When a child holds a toy robot's wheel, the last gear of the drive has to slip instead of breaking, at about 28 mN m. With z along the wheel axle, the gear turns about a nylon sleeve of 4.6, which grows a little in damp air. The sleeve's flange, 11 across from z = 4 to 5.2, carries eight radial ridges on its upper face, 1.7 wide, 0.6 high and reaching to a radius of 5.2. A coil spring, 6.2 outside, 8.4 long when free and of 1.33 N/mm, stands against a collar at z = 12 and should press with 5.9 N. The driving pinion is nylon, has 10 teeth of module 0.5 shifted outward by 0.35 of the module, lies 11.5 away and spans z = 3.6 to 7.6; it must be geared down 3.6 to 1. Another gear turns just below z = 3.6. The yearly need is 200,000.

The ratio and the centre distance fix 36 teeth of module 0.5, shifted inward to suit the pinion. At slip the tooth force is 28 / 9 = 3.1 N, light work for a face 3 mm wide. Moulded acetal slides well on the nylon of both pinion and sleeve.

The teeth run from z = 4 to 7. In slipping, the gear climbs the ridges by not quite 0.6, to about 7.6, and the pinion still covers its full width. A pocket underneath, 12.6 across, takes the sleeve's flange, and eight notches in the pocket's roof take the ridges.

To load the spring with 5.9 N it must be squeezed by 4.4, to a length of 4. So a hub of 6.8 ends at z = 8, just wider than the spring. The bore is 4.8, which leaves the gear free when the sleeve has swollen.

CAD program (build123d, mm):

```python
"""Output gear. Loose on the clutch sleeve, whose ribs lie in its notches."""

import math
from build123d import *

UP = (0, 0, 1)
DOWN = (0, 0, -1)
DRAFT = 1.0
MODULE, SHIFT, BACKLASH = 0.5, 0.35, 0.1
PINION_TIP, PINION_ROOT, WHEEL_ADDENDUM = 3.15, 2, 0.4  # long teeth: the contact ratio is 1.4, and 1.15 with the shafts 0.2 further apart
PINION, WHEELS = 10, (36, 36, 30, 30)  # teeth, from the axle to the motor
LEVEL_B = (4, 6)
SLEEVE_D = 4.6
SLEEVE_PLAY = 0.2
SLEEVE_FLANGE = (11, 5.2)
CLUTCH_TEETH, CLUTCH_TOOTH = 8, (1.7, 0.6)  # 35 degree flanks: 6 N of spring slip at about 28 mN m
OUTPUT_TOP, OUTPUT_HUB = 7, (6.8, 8)


def post(at, along, d, length, draft=0.0):
    """A round post that is d across at its start and grows by its draft."""
    plane = Plane(at, z_dir=along)
    if not draft:
        return Solid.make_cylinder(d / 2, length, plane)
    return Solid.make_cone(d / 2, d / 2 + length * math.tan(math.radians(draft)), length, plane)


def gear_outline(teeth, swell=0.0):
    """Involute teeth of 20 degrees; pinions are shifted outward and wheels inward by as much."""
    shift, pitch = SHIFT if teeth == PINION else -SHIFT, MODULE * teeth / 2
    base = pitch * math.cos(math.radians(20))
    root, tip = (PINION_ROOT, PINION_TIP) if teeth == PINION else (pitch - MODULE * (1.25 - shift), pitch + WHEEL_ADDENDUM - swell)
    involute = lambda r: math.sqrt((r / base) ** 2 - 1) - math.acos(base / r)
    thick = MODULE * (math.pi / 2 + 2 * shift * math.tan(math.radians(20))) - BACKLASH / 2
    half = lambda r: thick / (2 * pitch) + involute(pitch) - involute(max(r, base))
    at = lambda r, a: Vector(r * math.cos(a), r * math.sin(a))
    flank, edges, step = [base + (tip - base) * t ** 1.5 for t in (0, 0.25, 0.5, 0.75, 1)], [], 2 * math.pi / teeth
    for a in (k * step for k in range(teeth)):
        edges += [Edge.make_line(at(root, a - half(root)), at(base, a - half(base))), Edge.make_spline([at(r, a - half(r)) for r in flank]),
                  Edge.make_three_point_arc(at(tip, a - half(tip)), at(tip, a), at(tip, a + half(tip))), Edge.make_spline([at(r, a + half(r)) for r in flank[::-1]]),
                  Edge.make_line(at(base, a + half(base)), at(root, a + half(root))), Edge.make_three_point_arc(at(root, a + half(root)), at(root, a + step / 2), at(root, a + step - half(root)))]
    return Face(Wire(edges))


def clutch_teeth():
    wide, high = CLUTCH_TOOTH
    section = Face(Wire.make_polygon([(SLEEVE_D / 2 - 0.3, y, SLEEVE_FLANGE[1] + z) for y, z in ((-wide / 2, 0), (0, high), (wide / 2, 0), (0, -0.3))]))
    tooth = Solid.extrude(section, ((SLEEVE_FLANGE[0] - SLEEVE_D) / 2, 0, 0))
    return [tooth.rotate(Axis.Z, k * 360 / CLUTCH_TEETH) for k in range(CLUTCH_TEETH)]


with BuildPart() as gear:
    extrude(Pos(0, 0, LEVEL_B[0]) * gear_outline(WHEELS[0]), OUTPUT_TOP - LEVEL_B[0])
    add(post((0, 0, OUTPUT_TOP), UP, OUTPUT_HUB[0], OUTPUT_HUB[1] - OUTPUT_TOP))
    add([post((0, 0, SLEEVE_FLANGE[1] + 0.05), DOWN, SLEEVE_FLANGE[0] + 1.6, 2, DRAFT), post((0, 0, 0), UP, SLEEVE_D + SLEEVE_PLAY, 10)], mode=Mode.SUBTRACT)
    add([tooth.translate(Vector(tooth.center().X, tooth.center().Y).normalized() * k) for tooth in clutch_teeth() for k in (0, 0.4)], mode=Mode.SUBTRACT)

result = gear.part
```
